- Fixed axle for two wire sheaves that ride up and down on an aluminium block.
- Datum: the block's front face. An M8 countersunk screw comes through it and stands out 10 mm.
- Sheaves turn on ball bearings, 12 mm bore, 28 outside, 8 wide, with their middles 21 and 39 mm from the datum.
- A spacer, 10 mm long and 16 outside, follows each bearing. A 6 mm strip closes the stack, held by an M6 x 20 screw in the axle's end.
- Load: 8 N in each of four strands while running; a snagged wire pulls each sheave up with 600 N.
- Indoors, sometimes damp.
- 200 a year.

I turn it in one piece from 25 mm free-cutting bar. The foot keeps the full 25 mm because the snag bends the joint with 600 x 21 + 600 x 39 = 36 Nm. On that width the screw needs about 10 kN to keep the joint closed; on a 16 mm foot it would need nearly 14.

A 16 mm step, 6 mm long, touches only the first bearing's inner ring. The seat is 11.98 mm, a sliding fit, and sees 15.6 Nm / 169 mm³ = 92 MPa at its shoulder.

Bearings and spacers stack to 36 mm on a seat of 35.5, so the end screw clamps the rings and not the axle's tip. The threads are M8, 12 mm deep, and M6, 16 mm deep.

The tip is tapped, turned and parted off; then the part is held by its seat to face and tap the foot. Zinc plating follows, with the seat masked.

The model, in CadQuery:

```python
"""Lower axle."""

import cadquery as cq

EDGE = 0.5  # chamfer on turned ends
PITCH = {3: 0.5, 4: 0.7, 5: 0.8, 6: 1, 8: 1.25, 10: 1.5, 12: 1.75}
COLUMN_Y = 370
BLOCK_H = 28
CARRIAGE_T = 40
CARRIAGE_Y = COLUMN_Y - BLOCK_H
SHEAVE_PITCH = 18
BEARING = (12, 28, 8)
UPPER_Y = [290 - k * SHEAVE_PITCH for k in range(3)]
LOWER_Y = [y - SHEAVE_PITCH / 2 for y in UPPER_Y[:2]]
AXLE_D = 25
AXLE_SEAT = 11.98
AXLE_STEP = 6
ROOT_TAP = 12
TIP_TAP = 16
SPACER_D = 16
SPACER_L = SHEAVE_PITCH - BEARING[2]
LOWER_END = LOWER_Y[-1] - BEARING[2] / 2 - SPACER_L


def turned(*profile):
    return cq.Workplane("XZ").polyline(profile).close().revolve(360, (0, 0, 0), (0, 1, 0))


def tapped(d, depth):
    """A blind thread, with three pitches of core hole and the drill's point under it."""
    core, floor = (d - PITCH[d]) / 2, -depth - 3 * PITCH[d]
    return turned((0, 0), (d / 2, 0), (d / 2, -depth), (core, -depth), (core, floor), (0, floor - 0.6 * core))


def axle_sizes(root, sheaves, end):
    """From the root: the shoulder, and the tip, which stays short so that the end screw clamps the stack."""
    return root - sheaves[0] - BEARING[2] / 2, root - end - 0.5


LOWER_AXLE = axle_sizes(CARRIAGE_Y - CARRIAGE_T, LOWER_Y, LOWER_END)


def axle_line(shoulder, tip):
    """From the tip."""
    seat, step, r, body = AXLE_SEAT / 2, SPACER_D / 2, AXLE_D / 2, shoulder - AXLE_STEP
    return [
        (seat - EDGE, tip),
        (seat, tip - EDGE),
        (seat, shoulder),
        (step, shoulder),
        (step, body),
        (r - EDGE, body),
        (r, body - EDGE),
    ]


def axle(shoulder, tip):
    return (
        turned((0, tip), *axle_line(shoulder, tip), (AXLE_D / 2, 0), (0, 0))
        .cut(tapped(8, ROOT_TAP).rotate((0, 0, 0), (1, 0, 0), 180))
        .cut(tapped(6, TIP_TAP).translate((0, 0, tip)))
    )


result = axle(*LOWER_AXLE)
```
